A drone that lands on its tail rests partly on a fin behind its body. This part holds the fin and the rubber bumper under the tail.

Datum: x from the centre plane, y toward the back, z up from the tail.

- Fin tongue: 3.6 mm thick, z 47 to 76. It enters from the back at y 21.5, and its barb must catch behind y -11. Both grow outward by 0.65 degrees a side.
- Bulkhead above: rear face at z 80.
- Belly and back inner skins: straps 24 mm wide, about 37 mm apart at z 55, closing toward the tail. The back strap has a slot for the tongue, 6 mm wide, z 45 to 78.
- Bumper: top face at z 19, two 2.9 mm tapping screws from below at x ±22, y 8.
- Load: 67 N upward on the fin at y 362.
- Outdoors, wet. The fin is changed by hand.
- 1,500 a year.

The fin's 67 N acts 354 mm from the block's middle, so 24 N m must reach thin skins. Glass-filled nylon is stiff and tough enough, and moulding makes sheath, bosses and ribs in one piece.

The sheath runs right through from y 21.5 to -11, so the barb catches on its far edge. The slot has 0.2 mm of play and the tongue's taper.

Two keels, 3 mm thick, run from z 30 to the flange and follow both skins. Bonded there, they carry the moment as shear: 24 N m / 37 mm = 650 N over about 245 mm2 is 2.7 MPa. A 60 mm wide flange seats on the bulkhead.

A 2 mm web with two windows joins the sheath to the 6.5 mm bosses, whose pilots are 2.4 x 8.5 mm. The mould parts in this web, at y 8; one slide forms both screw holes.

The part in build123d (millimetres):

```python
"""Tail block. A sheath for the fin's tongue, and two bosses for the bumper. Its flange seats on the tail bulkhead.
Two keels, abraded and primed, are bonded along both doublers' straps, and lead the fin's moment into the skins in shear"""

import math
from bisect import bisect
from functools import cache
from build123d import *

BODY_ROWS = [  # z, half width, belly, back
    (-45, 30, 6, 9), (0, 62, 1, 17), (20, 75, -6, 20), (82, 98, -24, 30), (150, 112, -39, 40), (212, 118, -49, 47), (296, 121, -57, 55), (380, 121, -60, 60), (440, 118, -61, 62),
    (500, 113, -61, 62), (540, 108, -60, 60), (575, 102, -57, 56), (632, 80, -47, 43), (660, 60, -37, 30), (677, 38, -25, 17), (685, 20, -15, 7), (688, 0, -4, -4)]
SHOULDERS, SHOULDER_FADE = [(0, 1), (290, 1), (430, 3), (520, 3), (590, 2), (660, 1), (700, 1)], (90, 135)  # z, squareness of the back (1 is an ellipse); x over which it runs out
LEADING_EDGE = [(0, 488), (186, 488), (271, 485), (346, 480), (422, 472), (516, 460), (566, 452)]  # x, z
TRAILING_EDGE = [(0, -40), (30, -27), (63, 5), (82, 26), (101, 44), (128, 56), (184, 60), (278, 67), (353, 78), (427, 95), (484, 120), (522, 147), (541, 171), (548, 183), (566, 205)]
AEROFOIL = [(-1, -7, 0), (0, 0, 0), (0.04, 0.28, 0.2), (0.15, 0.7, 0.62), (0.3, 0.95, 0.95), (0.42, 1, 1), (0.7, 0.68, 0.62), (1, 0.23, 0)]  # share of the way to the hinge, thickness squared, camber
ROOT_X, CHORD_Y, HINGE_Z, PANEL_SPAN = 129, 3, 232, 419
ROOT_THICK, TIP_THICK, CAMBER = 31, 22, 3
DIHEDRAL = 2
INCIDENCE = 1
ROOT_FILLET, FILLET_FROM, FILLET_TO, EDGE_WEDGE = 0.72, 50, 160, 0.3
BODY_STATIONS = [0, 11, 23, 35, 47, 59, 70, 81, 90, 98, 105, 111, 116, 120, 124, 128, 132, 136, 141, 147, 154, 163, 174, 189, 208]
SKIN = 0.9
DOUBLER = 0.8
BOND = 0.15
PLATE = 2
UNDER_DOUBLER = SKIN + DOUBLER + 2 * BOND
LEAST_DRAFT = 0.65
TAIL_Z = 82
BULKHEAD_Z = {"tail": TAIL_Z - PLATE, "rear": 211, "spar": 441, "bay": 503}
BOSS_D = 6.5
PILOT = 2.4
BUMPER_TOP = (39, 19)
BUMPER_SCREW = (22, 8)
BUMPER_PILOT = 8.5
TONGUE_T = 3.6
FIN_TONGUE_Z = (47, 76)
TONGUE_PLAY = 0.2
BLOCK_Y, FLANGE_Y, BLOCK_W, BLOCK_WALL, SHEATH_WALL = (-11, 21.5), (-19.3, 25.7), 60, 2, 2.6
KEEL_X, KEEL_T, KEEL_Z = 4.6, 3, 30  # the block's two keels: middle, thickness, rear end
SIDES, BELLY, BACK = (1, -1), -1, 1
LOW = (Align.CENTER, Align.CENTER, Align.MIN)


def tan(degrees):
    return math.tan(math.radians(degrees))


def curve(rows, column=1):
    """A smooth function through a column of a table, that never overshoots it and runs on straight."""
    xs, ys = [r[0] for r in rows], [r[column] for r in rows]
    rates = [(d - c) / (b - a) for a, b, c, d in zip(xs, xs[1:], ys, ys[1:])]
    slopes = [rates[0], *(2 * p * q / (p + q) if p * q > 0 else 0 for p, q in zip(rates, rates[1:])), rates[-1]]

    def at(x):
        if not xs[0] < x < xs[-1]:
            k = 0 if x <= xs[0] else -1
            return ys[k] + slopes[k] * (x - xs[k])
        k = bisect(xs, x) - 1
        h = xs[k + 1] - xs[k]
        t = (x - xs[k]) / h
        return (1 + 2 * t) * (1 - t) ** 2 * ys[k] + t * (1 - t) ** 2 * h * slopes[k] + t * t * (3 - 2 * t) * ys[k + 1] + t * t * (t - 1) * h * slopes[k + 1]
    return at


def larger(a, b, blend):
    """The larger of two values, with a fillet where they come within blend of each other."""
    return max(a, b) + max(blend - abs(a - b), 0) ** 3 / (6 * blend * blend)


def ramp(x, start, end):
    t = min(max((x - start) / (end - start), 0), 1)
    return t * t * (3 - 2 * t)


def root(square):
    return math.copysign(math.sqrt(abs(square)), square)


def crossing(f, inside, outside):
    """Where f changes sign between two values."""
    for _ in range(40):
        middle = (inside + outside) / 2
        inside, outside = (middle, outside) if (f(middle) > 0) == (f(inside) > 0) else (inside, middle)
    return inside


def wedge(half, distance, edge, slope=EDGE_WEDGE):
    """A half thickness that is brought down to a thin edge."""
    return -larger(-half, -edge - slope * distance, min(0.2 * abs(distance), 6) + 0.01)


class Skin:
    """A streamlined body, lofted through chordwise sections at stations along X. Each runs along Z from front(x) to back(x); section(x, z) gives its middle and its half thickness along Y."""

    def __init__(self, stations, section, front, back, points=32, steepest=10, land=0.55):
        self.stations, self.section, self.front, self.back, self.points, self.steepest, self.land = stations, section, front, back, points, steepest, land

    def spot(self, x, share, side):
        z = self.front(x) + (self.back(x) - self.front(x)) * (1 - math.cos(2.4 * share)) / (1 - math.cos(2.4))
        middle, half = self.section(x, z)
        return Vector(x, middle + (math.copysign(half, side * share) if share else 0), z)

    @cache
    def profile(self, x, side, depth):
        """One side of a section, depth under the surface, from the leading edge back."""
        points = []
        for share in (k / self.points for k in range(self.points + 1)):
            out = Vector(side, 0, 0).cross(self.spot(x, min(share + 0.004, 1), side) - self.spot(x, share - 0.004, side)).normalized()
            sweep = (self.spot(x + 0.5, share, side) - self.spot(x - 0.5, share, side)).dot(out)
            points.append(self.spot(x, share, side) - out * depth * math.hypot(1, min(abs(sweep), self.steepest)))
        points[-1] = self.spot(x, 1, side) - Vector(0, side * depth * math.hypot(1, min(abs(sweep), self.steepest)), 0)  # the trailing edge is cut square
        for k in range(1, 6):  # the inside of a sharp nose fills up
            points[k] = Vector(x, points[0].Y + side * max(side * (points[k].Y - points[0].Y), 0.12 * k), min(points[k].Z, points[k - 1].Z - 0.03 * k)) if depth > 0 else points[k]
        return points

    def surface(self, x, z, side):
        middle, half = self.section(x, z)
        return middle + side * max(half, 0)

    @staticmethod
    def spline(points, side, way):
        ends = [Vector(0, side * abs(points[1].Y - points[0].Y), 0), points[-1] - points[-2]]
        return Edge.make_spline(points[::way], [end * way for end in ends[::way]], parameters=list(range(len(points))), scale=False)

    @cache
    def shell(self, side, outer, inner):
        """The layer of one side between two depths. An outside layer ends in a small trimmed land at the leading edge."""
        def section(x):
            a, b = self.profile(x, side, outer), self.profile(x, side, inner)
            face, nose = self.spline(a, side, 1), [b[0], a[0]]
            if outer == 0:
                corner = self.spot(x, self.land / self.points, side)
                face, nose = Edge.make_spline([corner, *a[1:]], parameters=[self.land, *range(1, len(a))]), [b[0], Vector(x, a[0].Y, corner.Z), corner]
            return Wire([face, Edge.make_line(a[-1], b[-1]), self.spline(b, side, -1), *(Edge.make_line(*ends) for ends in zip(nose, nose[1:]))])
        return Solid.make_loft([section(x) for x in self.stations])

    @cache
    def solid(self, depth=0):
        """All that lies deeper than depth."""
        def kept_apart(x, side):
            points = self.profile(x, side, depth)
            middles = [self.section(x, p.Z)[0] for p in points]
            return [Vector(x, m + side * larger(side * (p.Y - m), 0.2, 0.6), p.Z) if depth > 0 and k > self.points / 2 else p for k, (p, m) in enumerate(zip(points, middles))]
        pairs = [(kept_apart(x, BELLY), kept_apart(x, BACK)) for x in self.stations]
        return Solid.make_loft([Wire([self.spline(a, BELLY, -1), self.spline(b, BACK, 1), Edge.make_line(b[-1], a[-1])]) for a, b in pairs])


leading_edge, trailing_edge, fullness, arch = curve(LEADING_EDGE), curve(TRAILING_EDGE), curve(AEROFOIL), curve(AEROFOIL, 2)
body_width2 = curve([(z, w * w) for z, w, belly, back in BODY_ROWS])
body_flatness = curve([(z, (back - belly) / 2 / w) for z, w, belly, back in BODY_ROWS[:-2]])
body_middle = curve([(z, (belly + back) / 2) for z, w, belly, back in BODY_ROWS])


def camber_line(z, share):
    return (z - HINGE_Z) * tan(INCIDENCE) + CAMBER * arch(min(max(share, 0), 1))


def airframe_section(x, z):
    """The elliptic body, blended into the wing."""
    x = abs(x)
    share, edge = (leading_edge(x) - z) / (leading_edge(x) - HINGE_Z), SKIN + 0.1
    half = (ROOT_THICK + (TIP_THICK - ROOT_THICK) * (x - ROOT_X) / PANEL_SPAN) / 2
    wing = half ** 2 * fullness(share) if share < 1 else (edge + (half * root(fullness(1)) - edge) * (z - trailing_edge(x)) / (HINGE_Z - trailing_edge(x))) ** 2
    depth2 = body_flatness(z) ** 2 * body_width2(z)
    both = root(larger(depth2 - (body_flatness(z) * x) ** 2, wing, ROOT_FILLET * max(depth2, 1)))
    outboard = ramp(x, FILLET_FROM, FILLET_TO)
    return body_middle(z) * (1 - outboard) + (CHORD_Y + (x - ROOT_X) * tan(DIHEDRAL) + camber_line(z, share)) * outboard, wedge(both, z - trailing_edge(x), edge)


squareness = curve(SHOULDERS)


def body_section(x, z):
    """The airframe's section, with square shoulders over the battery bay."""
    (middle, half), crown = airframe_section(x, z), max(airframe_section(0, z)[1], 1)
    share = min(max(half / crown, 0), 1)
    rise = crown * (1 - share - (1 - share) ** squareness(z)) * (1 - ramp(abs(x), *SHOULDER_FADE))
    return middle + rise / 2, half + rise / 2


@cache
def airframe_front(x):
    return crossing(lambda z: airframe_section(x, z)[1], HINGE_Z, BODY_ROWS[-1][0] + 1)


BODY = Skin([-x for x in BODY_STATIONS[:0:-1]] + BODY_STATIONS, body_section, airframe_front, lambda x: trailing_edge(abs(x)))


def both_sides(points):
    return points + [(-x, z) for x, z in points[::-1] if x]


def outline(points, radius=0):
    """A polygon that faces up, whichever way its points run."""
    area = sum(a[0] * b[1] - b[0] * a[1] for a, b in zip(points, points[1:] + points[:1]))
    with BuildSketch() as plan:
        Polygon(*points[::1 if area > 0 else -1], align=None)
        if radius:
            fillet(plan.vertices(), radius)
    return plan.sketch


def window(width, span, radius, inset=0):
    with BuildSketch() as plan:
        with Locations((0, sum(span) / 2)):
            RectangleRounded(width - 2 * inset, span[1] - span[0] - 2 * inset, max(radius - inset, 2))
    return plan.sketch


def bumper_screws():
    return [(side * BUMPER_SCREW[0], BUMPER_SCREW[1]) for side in SIDES]


middle, top, bottom = BUMPER_SCREW[1], BULKHEAD_Z["tail"], BUMPER_TOP[1]
parting = Plane.XZ.offset(-middle)
sheath = window(TONGUE_T + 2 * SHEATH_WALL, (FIN_TONGUE_Z[0] - SHEATH_WALL, top - 1), 2)
flange = outline(both_sides([(BLOCK_W / 2, top - SHEATH_WALL), (BLOCK_W / 2, top)]))
with BuildPart() as block:
    with BuildSketch(parting):
        with Locations(*[(side * KEEL_X, KEEL_Z) for side in SIDES]):
            Rectangle(KEEL_T, top - 1 - KEEL_Z, align=(Align.CENTER, Align.MIN))
    extrude(amount=FLANGE_Y[1] - FLANGE_Y[0], both=True, taper=LEAST_DRAFT)
    add(BODY.solid(UNDER_DOUBLER), mode=Mode.INTERSECT)
    for plan, ends in ((sheath, BLOCK_Y), (flange, FLANGE_Y)):
        for end in ends:
            extrude(parting * plan, amount=middle - end, taper=LEAST_DRAFT)
    with BuildSketch(parting):
        add(outline(both_sides([(BLOCK_W / 2 - 1, bottom + 1), (BLOCK_W / 2 - 1, top - 1)])))
        with Locations((-16, 58), (16, 58)):
            RectangleRounded(14, 26, 4, mode=Mode.SUBTRACT)
    extrude(amount=BLOCK_WALL / 2, both=True)
    with BuildSketch(parting):
        with Locations((0, bottom)):
            Rectangle(BLOCK_W, BLOCK_WALL, align=(Align.CENTER, Align.MIN))
    extrude(amount=7, both=True, taper=LEAST_DRAFT)
    with Locations(*[(x, y, bottom) for x, y in bumper_screws()]):
        Cylinder(BOSS_D / 2, 10, align=LOW)
        Cylinder(PILOT / 2, BUMPER_PILOT, align=LOW, mode=Mode.SUBTRACT)
    with BuildSketch(Plane.XZ.offset(-BLOCK_Y[0])):
        with Locations((0, sum(FIN_TONGUE_Z) / 2)):
            Rectangle(TONGUE_T + TONGUE_PLAY, FIN_TONGUE_Z[1] - FIN_TONGUE_Z[0] + TONGUE_PLAY)
    extrude(amount=BLOCK_Y[0] - BLOCK_Y[1], taper=-LEAST_DRAFT, mode=Mode.SUBTRACT)

result = block.part
```
